Two rear dampers push up and inward on plates that stand on the car's frame rails. This part keeps the left and right plates apart. One per car, five a year.

Datum: the car's middle plane y = 0, z from the ground, u along the car from the dampers' axis.

1. At each side it meets a flat end plate, 6 thick, whose inner face is at y = ±304. The plate covers u ±39 and z 774 to 834.
2. Behind each end plate stand two 10 mm aluminium plates, with their middles at u ±34. They bring the load.
3. Load: 20 kN of thrust along y when both wheels hit a pothole.
4. The luggage floor's underside is at z 834. Cables pass below z 690, and a wall stands at u 50.
5. Wheel spray reaches the area. The joint is permanent.

The thrust is pure compression, so a straight tube does it. I saw 608 mm from 60 x 60 x 6 box section in 6061-T6, the length between the end plates, and weld it to them. They also shut the tube against spray.

Strength doesn't set the size: 20 kN over 1,296 mm² is 15 MPa, far below the 115 MPa I allow beside a weld, and the tube is too short to buckle.

The width follows the load's path. The tube's side walls have their middles at u ±27, only 7 mm from those of the plates behind, so the end plates bend little. With a 40 mm tube the offset would be 17 mm. The 60 mm height matches the end plates and fits under the luggage floor. The part needs two square cuts and no holes.

The part in CadQuery (millimetres):

```python
"""Damper brace. Its X lies along the brief's y, and its Y along u; the origin is the tube's middle, at y = 0, u = 0 and z 804."""

import cadquery as cq

RAIL = (60, 120, 6)
SUBFRAME = (60, 60, 6)
RAIL_Y = 340
WALL_T = 6


def box_tube(length, w, h, wall):
    return (
        cq.Workplane("YZ")
        .rect(w, h)
        .rect(w - 2 * wall, h - 2 * wall)
        .extrude(length / 2, both=True)
    )


BRACE_LENGTH = 2 * (RAIL_Y - WALL_T) - RAIL[0]

result = box_tube(BRACE_LENGTH, *SUBFRAME)
```
